The two rear wheels of a 1:43 collector's tractor share one hidden axle and turn with it.

All sizes in mm, from the tractor's middle plane.

- Housings: end faces at 12.6 on each side. The axle bears in the last 3 of each, in holes 2.2 across, without oil. It is pushed through from one side.
- Wheels: plastic hubs with blind bores, 1.98 ±0.035 across and 5.2 deep, pressed on after the axle is in place. Wheel middles lie at 16.5.
- End play of the finished set: 0.2 to 0.5.
- Off its base, a thumb can put 30 N on one wheel. Any wheel may be pulled outward with 15 N.
- Dry rooms; 30,000 a year.

The bores' floors can set the end play if the length is right: 25.2 mm over the housings, 0.4 mm of play and two bores of 5.2 mm make 36 mm. Assembly then needs no gauge.

With the play taken up, 30 N acts 5.6 mm from the bearing's middle. On 2 mm wire that is 168 / 0.785 = 214 MPa, so the axle is steel: C10C wire, which should yield above about 300 MPa when drawn. It is cut to length and blackened.

A knurl 4.5 mm long is rolled at each end, with crests of 2.06 ±0.015 mm. They are 0.03 to 0.13 mm larger than the bores, yet pass through the 2.2 mm housings. The pull-off force at the loose end of that band has to be tested against 15 N. The knurls begin 0.9 mm outside the housings, so they never run in the bearings. Chamfers of 0.2 mm lead the tips into the bores.

The model, in CadQuery:

```python
"""Rear axle."""

import cadquery as cq

AXLE_D = 2
AXLE_L = 36
AXLE_KNURL_L = 4.5
KNURL = 0.06
LEAD_IN = 0.2

axle = (
    cq.Workplane("XY")
    .circle(AXLE_D / 2)
    .extrude(AXLE_L / 2)
    .faces(">Z")
    .workplane()
    .circle((AXLE_D + KNURL) / 2)
    .extrude(-AXLE_KNURL_L)  # knurl, drawn plain at its crests
    .faces(">Z")
    .edges()
    .chamfer(LEAD_IN)
    .mirror("XY", union=True)
)

result = axle
```
